A steel shaft slides in and out of a carbon-fibre tube in a robot's tool drive. Its free end needs something to keep it from striking the tube.

- Tube: bore 19 mm, not machined inside.
- Shaft end: a spigot 8.94 mm in diameter and 4 mm long, with an M5 thread in its end, beyond the 13.6 mm shaft. A washer 15 mm across is screwed against the spigot and must end up tight on the steel.
- On the shaft side lies a rubber stop ring, 13 × 18 mm, which this part must back. At the end of the stroke it passes on 2 kN.
- Motion: 240 mm of stroke, at up to 3 m/s, dry, for the robot's life. Air must get past.
- The tube's bore must not be scored.
- Quantity: 300 a year.

A plain ring does this, turned from acetal rod. Acetal slides dry and is softer than the carbon tube, so it wears before the bore does. At 300 a year a mould would bring nothing.

The outside is 18.6 mm, 0.2 mm clear all round. That steadies the shaft's end, tolerates an unmachined bore and leaves about 12 mm² for air. Both outer edges have 0.5 mm chamfers, so they do not scrape.

The 9 mm bore fits the spigot. The washer must be drawn onto steel, so that the screw's tension does not rest on plastic that would creep. A disc as thick as the spigot's 4 mm would not ensure this: turned even 0.05 mm over size, it takes up tension or holds the washer off the steel. So the thickness is 3.85 ± 0.05 mm, which leaves 0.1 to 0.2 mm of harmless end play on a 4 mm spigot.

At the end stop the load passes through the ring to the washer. Between 9 and 15 mm diameter they share 113 mm², so 2 kN presses the acetal with 18 MPa on average. The washer may bend and the edge beyond it overhangs, so this needs a test.

The model, in build123d:

```python
"""Guide disc. It steadies the spline shaft's free end in the tube, and backs the lower bumper."""

from build123d import *

LEAD = 0.5
TUBE_BORE = 19
DISC = 3.85  # plus or minus 0.05; less than the spigot's 4, so that the washer is drawn onto steel
DISC_BORE = 9


def section(*points):
    """Half a section (radius, z), to be revolved about z."""
    with BuildSketch(Plane.XZ) as sketch:
        with BuildLine():
            Polyline(*points, close=True)
        make_face()
    return sketch.sketch


def tube_section(bore, outside, start, end, edge=0):
    r, big = bore / 2, outside / 2
    if not edge:
        return section((r, start), (big, start), (big, end), (r, end))
    return section((r, start), (big - edge, start), (big, start + edge), (big, end - edge), (big - edge, end), (r, end))


with BuildPart() as disc:
    revolve(tube_section(DISC_BORE, TUBE_BORE - 0.4, 0, DISC, LEAD), Axis.Z)

result = disc.part
```
